- Shuts one end of a drone's spray bar for good.
- The bar is stainless tube, 12 mm outside with a 0.8 mm wall.
- Measured from the tube's end, the nearest nozzle clamp begins 24.5 mm along it.
- Water inside at 10 bar, tested at 15; always wet.
- People carry and store the bar by hand, so no sharp edges.
- It won't be opened again: the bar is flushed through its nozzles.
- Two per drone make 100 a year.

At 15 bar the water pushes the cap off with 1.5 x π/4 x 12.1² = 172 N. The tube's 0.8 mm wall leaves no depth for a thread, and the cap never comes off, so it is soldered.

Brass C360 turns easily and takes solder well. The bore is 12.1 mm, a gap of 0.05 mm all round that draws the solder in. It is 10 mm deep, which gives 377 mm² of joint and only 0.46 MPa.

The outside is 16 mm across and 14 mm long. That leaves a 4 mm floor behind the tube's end and about 2 mm of wall round it. The cap stops 14.5 mm short of the nozzle clamp. Half-millimetre chamfers take off the outer edges.

The model, in OpenSCAD:

```openscad
// End cap. Its mouth lies at z = 0, and it closes toward +z.

$fn = 96;

LEAD_IN = 0.5;
BAR_D = 12;
END_CAP_D = 16;
END_CAP_L = 14;
END_CAP_DEPTH = 10;
SOLDER_PLAY = 0.1;

eps = 0.01;

// A round bar along +z from the origin, chamfered at both ends.
module chamfered_cylinder(d, length, c) {
    rotate_extrude()
        polygon([
            [0, 0],
            [d / 2 - c, 0],
            [d / 2, c],
            [d / 2, length - c],
            [d / 2 - c, length],
            [0, length]
        ]);
}

difference() {
    chamfered_cylinder(END_CAP_D, END_CAP_L, LEAD_IN);
    translate([0, 0, -eps])
        cylinder(d = BAR_D + SOLDER_PLAY, h = END_CAP_DEPTH + eps);
}
```
